Between a 12-tooth pinion and a 24-tooth output gear in a brush-roller gearbox runs one intermediate gear, on a fixed 2.0 mm steel pin. Both neighbours have module 0.6, 20 degree teeth and a profile shift of +0.3; their centres lie 14.4 and 18.0 mm from the pin. Heights are from the case's outer face: floor at 1.8 mm, a thrust boss on the lid at 11.5, pinion teeth from 6.0 to 11.8, output teeth from 7.2 to 11.4. A wheel of 11.3 mm radius on the pinion's shaft fills 3.2 to 6.0. The output gear turns at 1,200 rpm with 0.05 N m, and 0.2 in a jam. The box is greased once for life; 30,000 a year.

The centre distance gives the teeth: 2 × 14.4 / 0.6 − 12 = 36. A shift of −0.3 cancels that of both neighbours. Acetal runs on a steel pin with little grease, and moulding gives finished teeth at this volume. The pinion's wheel comes within 3.1 mm of my pin's axis, so below the teeth the hub is only 4.8 mm across and clears it by 0.7 mm. The toothed disc stays above that wheel, from 7.6 to 11.2 mm. In a jam the output mesh carries 0.2 / 0.0072 = 28 N. On 3.6 mm of face, with a form factor of 0.35, that is about 37 MPa, which acetal takes for short spells; normal running gives a quarter of it. The bore is 2.25 mm, and the gear has 0.3 mm of play at each end.

The model, in build123d:

```python
"""Idler gear."""

import math
from build123d import *

DRAFT = 1.0
IDLER = (0.6, 36, -0.3)
GEAR_Z0, GEAR_Z1, GEAR_BORE = 2.1, 12.4, 2.25
SECOND_TOP = 11.2
PLANES = {"X": Plane.YZ, "Y": Plane.XZ, "Z": Plane.XY}


def polar(radius, angle, centre=(0, 0)):
    return centre[0] + radius * math.cos(math.radians(angle)), centre[1] + radius * math.sin(math.radians(angle))


def face_up(shape):
    face = shape.faces()[0]
    return face if face.normal_at().Z > 0 else -face


def disc(d, at=(0, 0)):
    with BuildSketch() as sketch:
        with Locations(at):
            Circle(d / 2)
    return face_up(sketch.sketch)


def discs(d, spots):
    return [disc(d, at) for at in spots]


def filleted(outline, height, draft, root, tip):
    """A drafted boss on z = 0, with a fillet at its root and a radius round its tip."""
    sunk = root / 50  # the fillet runs out just under the face that carries it
    solid = Solid.extrude(Pos(Z=-1) * face_up(outline), (0, 0, height + 1))
    solid = solid.draft(solid.faces().sort_by(Axis.Z)[1:-1], Plane.XY, draft)
    if tip:
        solid = solid.fillet(tip, solid.faces().sort_by(Axis.Z)[-1].edges())
    floor = Pos(-500, -500, -2 - sunk) * Solid.make_box(1000, 1000, 2)
    if root:
        whole = solid + floor
        solid = whole.fillet(root, whole.edges().filter_by_position(Axis.Z, -1.1 * sunk, 0).filter_by(lambda edge: edge.length < 999))
    return (solid - floor).solid()


def prism(outline, start, end, draft=DRAFT, along="Z", root=0, tip=0):
    """The outline at start, drawn to end along an axis and narrowing by the draft; root and tip are the radii at its ends."""
    start, end = (-start, -end) if along == "Y" else (start, end)
    rise = (0, 0, abs(end - start))
    if root or tip:
        solid = filleted(outline, rise[2], draft, root, tip)
    else:
        solid = Solid.extrude_taper(face_up(outline), rise, draft) if draft else Solid.extrude(outline, rise)
    return PLANES[along].offset(start).location * (solid if (end > start) == (solid.center().Z > 0) else solid.mirror(Plane.XY))


def pad(outlines, start, end, draft=DRAFT, along="Z", mode=Mode.ADD, at=Location(), **radii):
    """Extrudes one outline or several into the part that is being built."""
    outlines = outlines if isinstance(outlines, list) else [outlines]
    add([at * prism(outline, start, end, draft, along, **radii) for outline in outlines], mode=mode)


def pocket(outlines, start, end, draft=DRAFT, along="Z", at=Location(), **radii):
    pad(outlines, start, end, draft, along, Mode.SUBTRACT, at, **radii)


def holes(d, spots, start, end, along="Z"):
    pocket(discs(d, spots), start, end, 0, along)


def pitch_radius(gear):
    return gear[0] * gear[1] / 2


def tip_radius(gear):
    return pitch_radius(gear) + gear[0] * (0.9 + gear[2])


def teeth(gear):
    """Involute teeth at 20 degrees, each thinned by 0.1 module for backlash, the first on +x."""
    module, count, shift = gear
    pressure = math.radians(20)
    base, tip, root = pitch_radius(gear) * math.cos(pressure), tip_radius(gear), pitch_radius(gear) - module * (1.25 - shift)

    def half_angle(r):
        roll = math.acos(min(base / r, 1))
        return math.degrees((math.pi / 2 + 2 * shift * math.tan(pressure) - 0.1) / count + math.tan(pressure) - pressure - math.tan(roll) + roll)

    flank, edges = (root, pitch_radius(gear), tip), []
    for k in range(count):
        middle = 360 * k / count
        rising, falling = ([polar(r, middle + way * half_angle(r)) for r in flank] for way in (-1, 1))
        edges += [Edge.make_three_point_arc(*rising), Edge.make_line(rising[-1], falling[-1]), Edge.make_three_point_arc(*falling[::-1]),
                  Edge.make_line(falling[0], polar(root, middle + 360 / count - half_angle(root)))]
    return face_up(Face(Wire(edges)))


with BuildPart() as p:
    pad(teeth(IDLER), 7.6, SECOND_TOP, 0)
    pad(disc(4.8), 7.6, GEAR_Z0)
    holes(GEAR_BORE, [(0, 0)], GEAR_Z0, GEAR_Z1)

result = p.part
```
